- Job: fill the crevice round a screwed joint inside a clean gas valve, and keep that joint from working loose.
- Datum: lower end face of the valve stem.
- A recess in that face is 7.2 across and 0.6 deep; above it the hole narrows to 5.3.
- A 5.0 mm plain shank passes through the middle.
- A flat steel face, tightened to 1.5 N m, closes the recess. The two steel faces must meet.
- Sees nitrogen, argon or helium, vacuum to 34.4 bar, -40 to 93 °C.
- Fitted once; 4,000 a year.

Two demands pull against each other: the washer must be squeezed hard, yet the steel must still close on steel. Volume settles it.

Before fitting, the washer is 6.9 mm outside, 5.1 mm inside and 0.7 mm thick, or 11.9 mm³. The recess round the shank holds 12.6 mm³. The screw presses it from 0.7 to 0.6 mm, 14%, and it spreads to fill about 94% of the room. A full recess would hold the faces apart.

It drops in freely, with 0.15 mm round the outside and 0.05 mm round the shank. Squeezed between the two steel faces, it drags on them and brakes the thread.

PCTFE suits the gas and flows cold without a heated tool. The ring is turned and parted from rod, so it needs no mould.

The model, in build123d:

```python
"""Tip gasket."""

from build123d import *

M5 = 5
PLAY = 0.05
GASKET_D, GASKET_BORE, GASKET_T = 6.9, 5.1, 0.7
RECESS_D, RECESS_L = 7.2, 0.6  # the gasket fills this recess round the stud's shank, and brakes the thread
UP = (Align.CENTER, Align.CENTER, Align.MIN)
squeezed = True

diameter, bore, thickness = (RECESS_D - PLAY, M5 + PLAY, RECESS_L) if squeezed else (GASKET_D, GASKET_BORE, GASKET_T)
with BuildPart() as gasket:
    Cylinder(diameter / 2, thickness, align=UP)
    Hole(bore / 2)

result = gasket.part
```
